A solar panel weighing 2.7 g, with a flat underside 30 mm long and 25 mm wide, has to be fixed by a pupil to the flat plastic deck of a toy car without tools or wet glue. Two solder beads, 1 mm high and 2.4 mm across, stand on that underside 12.5 mm from its middle toward one end, with 0.6 mm leads running out beside them, and the fixing must stay clear of both. The deck reaches at least 3 mm beyond the panel's long sides and bends slightly when a child leans on it; the car is used dry, and 100,000 pads are needed a year.

Double-sided foam tape needs no tools, and it gives when the deck bends, so the panel's board isn't forced to follow. A rigid glue line would pass the bending on to the brittle cells.

The beads set the thickness. At 1 mm the foam holds the board level with them just touching the deck, and leaves height for the 0.6 mm leads.

The pad is 26.5 × 10 mm and lies across the panel, toward the end away from the beads. It stands out 0.75 mm on each side. A shock of 100 times the panel's weight is 2.7 N, or about 0.01 MPa over the pad. It pulls at the panel's middle, though, 5.4 mm from the pad's, and this adds 2.7 × 5.4 / (25 × 10² / 6) = 0.035 MPa at the pad's edge nearest the beads. Foam tape holds a few tenths of a MPa in a short pull, so the 0.045 MPa there doesn't call for more area.

It is cut from tape on a steel-rule die. The corners are rounded to 0.5 mm.

CAD program (CadQuery, mm):

```python
"""Tape pad."""

import cadquery as cq

TAPE_L = 26.5
TAPE_W = 10
TAPE_T = 1
TAPE_R = 0.5

result = (
    cq.Workplane("XY")
    .box(TAPE_L, TAPE_W, TAPE_T, centered=(True, True, False))
    .edges("|Z")
    .fillet(TAPE_R)
)
```
